- Joins a blade tail to its handle in a pair of snips, and carries the latch on top.
- Datum: the handle's outer face. Above it, in order: a 1 mm plate, a wave washer to be squeezed to 0.7 mm, and a 1.2 mm latch with a 6.4 mm hole.
- The plate's hole is a 6.4 mm circle cut by two flats 5.3 mm apart; it is there to keep this part from turning with the latch.
- Below the datum: a handle 13.4 mm over its two 1.5 mm cheeks, with a 10 mm blade eye between them. All holes are 5.2 mm.
- An M4 lock nut to ISO 10511 goes on the far side. It must be fully tight while the joint still turns.
- Load: 2.2 kN from the eye, shared by the cheeks.
- Fitted by hand with a cross driver. Outdoors. 300,000 a year.

A tight nut and a free joint call for a shoulder screw. It is cold headed from 23MnB4 with a rolled thread, hardened to class 10.9 and zinc plated.

The pin is 5 mm across and 13.6 mm long, 0.2 mm more than the handle's width, and the nut stops on its end. A load of 2.2 kN bends it to about 310 MPa, well inside the class.

Above the pin is a 6.3 mm collar, 2.7 mm long. Head to shoulder is then 16.3 mm, against 15.6 mm of latch, plate and handle. The 0.7 mm left is the washer's, whatever the nut's torque. Two flats, 5.2 mm apart, run the full length of the collar and key it into the plate; the latch rides on the two arcs that remain.

The domed head is 9.6 mm across, to hold the latch down, with a PH2 recess. An undercut 1 mm long lets the nut reach the shoulder.

CAD program (FreeCAD, mm):

```python
"""Latch screw."""

import FreeCAD as App
import Part
from FreeCAD import Vector

OFFSET = 0.9  # from the plane in which the blades cut to the middle of this joint; it cancels out of the screw's lengths
EYE_T = 10
SHEET = 1.5
SIDE_PLAY = 0.2
HALF = EYE_T / 2 + SIDE_PLAY + SHEET
PLATE_T = 1
LATCH_T = 1.2
WASHER_GAP = 0.7
CHEEK_Z = HALF + OFFSET
LATCH_Z = CHEEK_Z + PLATE_T + WASHER_GAP
HEAD_Z = LATCH_Z + LATCH_T
PIN_D, HEAD_D, HEAD_H, HEAD_RIM = 5, 9.6, 3.2, 1
CROSS_SPAN, CROSS_W, CROSS_WAIST, CROSS_DEPTH = 4.9, 0.9, 1.8, 2.3
SCREW_D = 4
THREAD_L = 6.5
UNDERCUT_D = 3.1
UNDERCUT_L = 1
END_PLAY = 0.2
TAIL_PIN = 2 * HALF + END_PLAY
COLLAR_D = 6.3
COLLAR_FLATS = 5.2
LATCH_COLLAR = HEAD_Z - CHEEK_Z - END_PLAY


def cross_recess():
    arm = [(CROSS_SPAN / 2, -CROSS_W / 2), (CROSS_SPAN / 2, CROSS_W / 2), (CROSS_WAIST / 2, CROSS_WAIST / 2)]
    return [Vector(x * c - y * s, x * s + y * c, HEAD_H) for c, s in ((1, 0), (0, 1), (-1, 0), (0, -1)) for x, y in arm]


def screw(pin, collar):
    """The head's underside is at z = 0."""
    r, shoulder = SCREW_D / 2, -collar - pin
    tip, undercut = shoulder - THREAD_L, shoulder - UNDERCUT_L
    end = [
        Part.makeCone(r - 0.5, r, 0.5, Vector(0, 0, tip)),
        Part.makeCylinder(r, undercut - tip - 0.5, Vector(0, 0, tip + 0.5)),
        Part.makeCylinder(UNDERCUT_D / 2, UNDERCUT_L, Vector(0, 0, undercut)),
    ]
    shank = Part.makeCylinder(PIN_D / 2, pin, Vector(0, 0, shoulder))
    neck = Part.makeCylinder(COLLAR_D / 2, collar, Vector(0, 0, -collar))

    # domed top, level at the axis
    rise = HEAD_H - HEAD_RIM
    dome_r = ((HEAD_D / 2) ** 2 + rise**2) / (2 * rise)
    dome = Part.makeSphere(dome_r, Vector(0, 0, HEAD_H - dome_r))
    head = Part.makeCylinder(HEAD_D / 2, HEAD_H + 1).common(dome)

    body = head.multiFuse([neck, shank, *end])
    points = cross_recess()
    recess = Part.Face(Part.makePolygon(points + points[:1])).extrude(Vector(0, 0, -CROSS_DEPTH))
    return body.cut(recess)


# the two flats of the collar
flats = [
    Part.makeBox(COLLAR_D, 2 * COLLAR_D, LATCH_COLLAR, Vector(x, -COLLAR_D, -LATCH_COLLAR))
    for x in (-COLLAR_FLATS / 2 - COLLAR_D, COLLAR_FLATS / 2)
]

result = screw(TAIL_PIN, LATCH_COLLAR).cut(flats).removeSplitter()
Part.show(result)
```
